- One of two uprights that hold three equipment carriers in a 400 V switch cabinet. This one is welded to the right side wall.
- Datum: the wall's inner face, and the height of the lowest carrier screw.
- Carriers: 1.5 mm sheet, front faces 175 from the cabinet's rear. M5 screws, driven from the front, stand 27.8 from the wall at heights 0, 110, 280, 390 and 540. The carriers' flanges turn back 41 from the wall.
- A bare live bar passes through the carriers' plane at height 152, with its end 41.8 from the wall. It needs 8 mm of air to earthed metal.
- Load: half of the carriers with their switches and copper, estimated at 38 kg in all and still to be weighed, so 186 N; also up to 150 N from a hand on a switch.
- The carriers are earthed through their screws.
- 600 a year, indoors.

Five screw seats in one plane, beside live copper, call for an angle that is wide only at the screws. It is laser-cut from 1.5 mm DC01 and folded once, with a 16 mm foot for spot welds on the wall.

At each screw an ear reaches 38 mm from the wall. That leaves about 6 mm of sheet beyond the M5 clinch nut's body, and 3 mm to the carrier's flange. An ear is 26 mm high.

Between the ears the seat is cut back to 12 mm. At full width it would stand 41.8 - 38 = 3.8 mm from the live bar's end, against the 8 mm required. Cut back, it leaves 29.8 mm. The rail's nearest point is then the top corner of the ear below: 3.8 mm aside and 26.5 mm under the 5 mm thick bar, so 26.8 mm away. The inner corners have a radius of 6 mm.

The nuts sit behind the sheet, so the carriers go in and come out from the front. The rail is powder-coated after welding, with threads and earth seats masked to keep the earth path bare.

CAD program (CadQuery, mm):

```python
"""Right rail."""

import cadquery as cq

WIDTH = 700
SHEET = 1.2  # the cabinet's side wall
INSIDE_X = WIDTH / 2 - SHEET
FRAME_CORNER = 6
CARRIER_SHEET = 1.5  # the carriers and this rail; the fold's inner radius is one thickness
CARRIER_SCREW_U = 321
CARRIER_SCREW_PITCH = 110
UNIT_ROW, MAIN_ROW, TOP_ROW = 330, 610, 815
RAIL_REACH, RAIL_FOOT, RAIL_WEB, RAIL_EAR = 38, 16, 12, 26
RAIL_NUTS = [row + side * CARRIER_SCREW_PITCH / 2 for row in (UNIT_ROW, MAIN_ROW) for side in (-1, 1)] + [TOP_ROW]
CLINCH = {4: (5.4, 7.9, 2), 5: (6.4, 8.7, 2), 6: (8.7, 11, 4), 8: (10.5, 12.7, 5.5)}  # hole, body, height

points = [
    (0, -RAIL_FOOT),
    (0, 0),
    (RAIL_REACH, 0),
    (RAIL_REACH, -CARRIER_SHEET),
    (CARRIER_SHEET, -CARRIER_SHEET),
    (CARRIER_SHEET, -RAIL_FOOT),
]
nuts = [h - RAIL_NUTS[0] for h in RAIL_NUTS]
middle = nuts[-1] / 2

rail = (
    cq.Workplane("XY", origin=(0, 0, -RAIL_EAR / 2))
    .polyline(points)
    .close()
    .extrude(nuts[-1] + RAIL_EAR)
    .edges(cq.selectors.NearestToPointSelector((0, 0, middle)))
    .fillet(2 * CARRIER_SHEET)
    .edges(cq.selectors.NearestToPointSelector((CARRIER_SHEET, -CARRIER_SHEET, middle)))
    .fillet(CARRIER_SHEET)
)

holes = (
    cq.Workplane("XZ")
    .pushPoints([(INSIDE_X - CARRIER_SCREW_U, z) for z in nuts])
    .circle(CLINCH[5][0] / 2)
    .extrude(CARRIER_SHEET)
)
rail = rail.cut(holes)

for low, high in zip(nuts, nuts[1:]):
    notch = (
        cq.Workplane("XZ", origin=(RAIL_REACH, 0, (low + high) / 2))
        .rect(2 * (RAIL_REACH - RAIL_WEB), high - low - RAIL_EAR)
        .extrude(CARRIER_SHEET)
        .edges("|Y")
        .fillet(FRAME_CORNER)
    )
    rail = rail.cut(notch)

result = rail
```
